The last link of a prosthetic index finger meets the thumb in a pinch of 15 N and may take 22 N on the middle of its pad. Its datum is a 2.85 mm pin, headed at both ends with 18 mm between the heads; on it turns the previous link's tongue, 10 mm wide and crowned from 6.8 mm in radius at its sides to 8 mm at its middle, whose back ends in a nose of 11 mm radius reaching 2 mm past the pin and must stop the opening at 10° of bend. The finger should end 39 mm from the pin, bend to 100° toward the previous link's heel, which slopes back 50° from square, and anchor two knotted cords: a 1 mm tendon on the palm side with up to 120 N in it and a 3.4 mm knot, and a 2 mm elastic on the back with a 4.4 mm knot. A soft sleeve covers the last 24 mm, and 30 links are made a year.

The link is a fork with a rounded fingertip. It is printed in PLA on its flat pad, then the fork is drilled in line to 3 mm.

The slot is 10.8 mm wide, which leaves 0.4 mm at each side of the tongue. At 18.8 mm overall each cheek is 4 mm thick, and shallow seats take the pin's heads. A lip on the back is hollowed to the nose's curve, so the opening stop is a face and not an edge.

The tendon's knot sits in a pocket open to the pad, 17 mm from the pin. It bears on the rim of a 2 mm duct: 120 N / 5.9 mm² = 20 MPa, which PLA can carry. The elastic's pocket opens at the nail, 7 mm from the end, where the sleeve hides it. Both knots can be reached with the sleeve off.

CAD program (CadQuery, mm):

```python
"""Index tip."""

import math
import cadquery as cq

PLAY = 0.4  # between printed faces that pass each other
STOP_GAP = 0.1  # at an opening stop
BIG = 100  # a cutter that runs right through
PIN_HOLE = 3
PIN_SEAT_D = 5.8
PIN_SEAT_L = 2
GRIP = 18
TENDON_DUCT = 2
LIP_R, LIP_MOUTH, TENDON_FLOOR = 1.5, 2.2, 3  # a tendon leaves each duct over a rounded lip, on a floor this thick
ELASTIC_DUCT = 2.8
ELASTIC_KNOT_D = 4.4
TENDON_KNOT_D = 3.4
ELASTIC_POCKET, TENDON_POCKET, CORD_GROOVE = 4.6, 3.8, 3
FINGER_NAIL = (7, 2.2)  # the elastic's knot: back from the tip's end, and its height
PAD_KNOT = 17
CHEEK, BARREL, CROWN, TONGUE, ELASTIC, TRAVEL = 6.2, 8, 1.2, 10, 3.6, 90  # the mid joint
LIP = 9
HEEL_RUN = 14
TIP_RELIEF = 0.5
NOSE, NOSE_R = 2, 11  # a root's back runs this far past the mid joint, curved in plan
FINGER_PAD = -7.5  # the flat on the palm side of a link
FINGER_END = [(24, -8.6, 8.6, -8, 7.8, 2.4), (15, -8.2, 8.2, -8, 6.8, 2.4), (8, -7.5, 7.5, -7.7, 5.2, 2.3),
              (4, -6.2, 6.2, -6.7, 3.3, 2.2), (1.4, -4.1, 4.1, -5.1, 1.1, 2), (0, -0.9, 0.9, -2.9, -1.5, 2)]  # x back from the end
TIP, WIDTH, MID_WIDTH, MID_BACK, DROOP = 39, 19.6, 18.8, 9.6, 10  # the index finger


def polar(r, angle):
    return r * math.cos(math.radians(angle)), r * math.sin(math.radians(angle))


def eased(rows, count):
    """Rows at even steps, on curves that pass through the given ones and never overshoot them."""
    steps = [math.hypot(b[0] - a[0], max(abs(v - u) for u, v in zip(a[1:5], b[1:5]))) for a, b in zip(rows, rows[1:])]
    rates = [[(v - u) / h for u, v in zip(a, b)] for a, b, h in zip(rows, rows[1:], steps)]
    slopes = [rates[0], *([2 * p * q / (p + q) if p * q > 0 else 0 for p, q in zip(a, b)] for a, b in zip(rates, rates[1:])), rates[-1]]
    out = []
    for i in range(count):
        s, k = i * sum(steps) / (count - 1), 0
        while k < len(steps) - 1 and s > steps[k]:
            s, k = s - steps[k], k + 1
        t, h = s / steps[k], steps[k]
        out.append([(1 + 2 * t) * (1 - t) ** 2 * a + t * (1 - t) ** 2 * h * p + t * t * (3 - 2 * t) * b + t * t * (t - 1) * h * q
                    for a, b, p, q in zip(rows[k], rows[k + 1], slopes[k], slopes[k + 1])])
    return out


def section(count, x, y0, y1, z0, z1, n):
    """A superellipse across X, through so many points."""
    points = []
    for k in range(count):
        c, s = polar(1, 360 * k / count)
        r = (abs(c) ** n + abs(s) ** n) ** (-1 / n)
        points.append(cq.Vector(x, (y0 + y1) / 2 + r * c * (y1 - y0) / 2, (z0 + z1) / 2 + r * s * (z1 - z0) / 2))
    half, step = count // 2, math.pi * (z1 - z0) / count
    up, down = cq.Vector(0, 0, step), cq.Vector(0, 0, -step)
    sides = [(points[:half + 1], [up, down]), (points[half:] + points[:1], [down, up])]
    return cq.Wire.assembleEdges([
        cq.Edge.makeSpline(side, tangents=tangents, parameters=list(range(half + 1)), scale=False)
        for side, tangents in sides
    ])


def skin(rows, stations=16, points=20):
    """A sculpted solid."""
    return cq.Solid.makeLoft([section(points, *row) for row in eased(rows, stations)])


def duct(a, b, d):
    """A round passage from a to b."""
    a, b = cq.Vector(a), cq.Vector(b)
    return cq.Solid.makeCylinder(d / 2, (b - a).Length, a, b - a)


def tendon_groove(lip, height, depth=HEEL_RUN):
    """Side view of the groove from a pin to a duct's mouth, with the rounded lip that the tendon runs over."""
    roof, floor, end = height + LIP_MOUTH / 2, height - LIP_MOUTH / 2, lip + LIP_R + 0.5
    return (
        cq.Workplane("XZ")
        .moveTo(0, roof)
        .lineTo(0, -depth)
        .lineTo(lip, -depth)
        .lineTo(lip, floor - LIP_R)
        .tangentArcPoint((LIP_R, LIP_R))
        .lineTo(end, floor)
        .lineTo(end, roof)
        .close()
    )


def barrel(play=0):
    """A crowned tongue about Y, or with play its slot."""
    r, half = BARREL + play, TONGUE / 2 + play
    return (
        cq.Workplane("XY")
        .moveTo(0, -half)
        .lineTo(CROWN - r, -half)
        .threePointArc((-r, 0), (CROWN - r, half))
        .lineTo(0, half)
        .close()
        .revolve(360, (0, 0, 0), (0, 1, 0))
    )


def tip_rows():
    low, half = FINGER_PAD - 0.7, MID_WIDTH / 2
    fork = [(-8, -half + 0.3, half - 0.3, low, MID_BACK + 0.3, 2.7), (0, -half, half, low, MID_BACK + 0.2, 2.7)]
    return fork + [(TIP - x, *rest) for x, *rest in FINGER_END]


wedge = -90 + (TRAVEL + DROOP) / 2 + TIP_RELIEF
nail = cq.Vector(TIP - FINGER_NAIL[0], 0, FINGER_NAIL[1])  # where the elastic's knot lies
knot = cq.Vector(PAD_KNOT, 0, FINGER_PAD + TENDON_FLOOR + TENDON_DUCT / 2)  # where the tendon's knot lies

# side view: cut back toward the palm for half of the bend; the previous link's heel gives the other half
tip = (
    cq.Workplane("XZ")
    .polyline([(0, 0), (FINGER_PAD / math.tan(math.radians(wedge)), FINGER_PAD), (TIP + 1, FINGER_PAD), (TIP + 1, 16), (-4, 16)])
    .close()
    .extrude(WIDTH, both=True)
)

# the lip, hollowed to the root's nose
nose = (
    cq.Workplane("XY")
    .circle(NOSE_R + STOP_GAP)
    .extrude(20)
    .translate((NOSE - NOSE_R, 0, 1))
    .rotate((0, 0, 0), (0, 1, 0), -DROOP)
)
tip = tip.cut(nose)

# cheeks
tip = tip.union(cq.Workplane("XZ").circle(CHEEK).extrude(WIDTH, both=True))
tip = tip.cut(barrel(PLAY))  # slot for the tongue
tip = tip.intersect(cq.Workplane(obj=skin(tip_rows(), 22)))

# a pin's hole through the fork, with a seat on each side
pin_hole = cq.Workplane("XZ").circle(PIN_HOLE / 2).extrude(GRIP / 2 + PIN_SEAT_L, both=True)
seat = cq.Workplane("XZ", origin=(0, -GRIP / 2, 0)).circle(PIN_SEAT_D / 2).extrude(PIN_SEAT_L)
tip = tip.cut(pin_hole).cut(seat).cut(seat.mirror("XZ"))

tip = tip.cut(cq.Workplane(obj=duct((0, 0, ELASTIC), nail, ELASTIC_DUCT)))
tip = tip.cut(tendon_groove(LIP, knot.z).extrude(CORD_GROOVE / 2, both=True))
tip = tip.cut(cq.Workplane(obj=duct((LIP, 0, knot.z), knot, TENDON_DUCT)))

elastic_pocket = (
    cq.Workplane("XY", origin=(nail.x, 0, nail.z - ELASTIC_KNOT_D / 2))
    .rect(ELASTIC_POCKET, ELASTIC_POCKET)
    .extrude(BIG)
    .edges("|Z")
    .fillet(0.8)
)
tendon_pocket = (
    cq.Workplane("XY", origin=(knot.x, 0, knot.z + TENDON_KNOT_D / 2))
    .circle(TENDON_POCKET / 2)
    .extrude(-BIG)
)
result = tip.cut(elastic_pocket).cut(tendon_pocket)
```
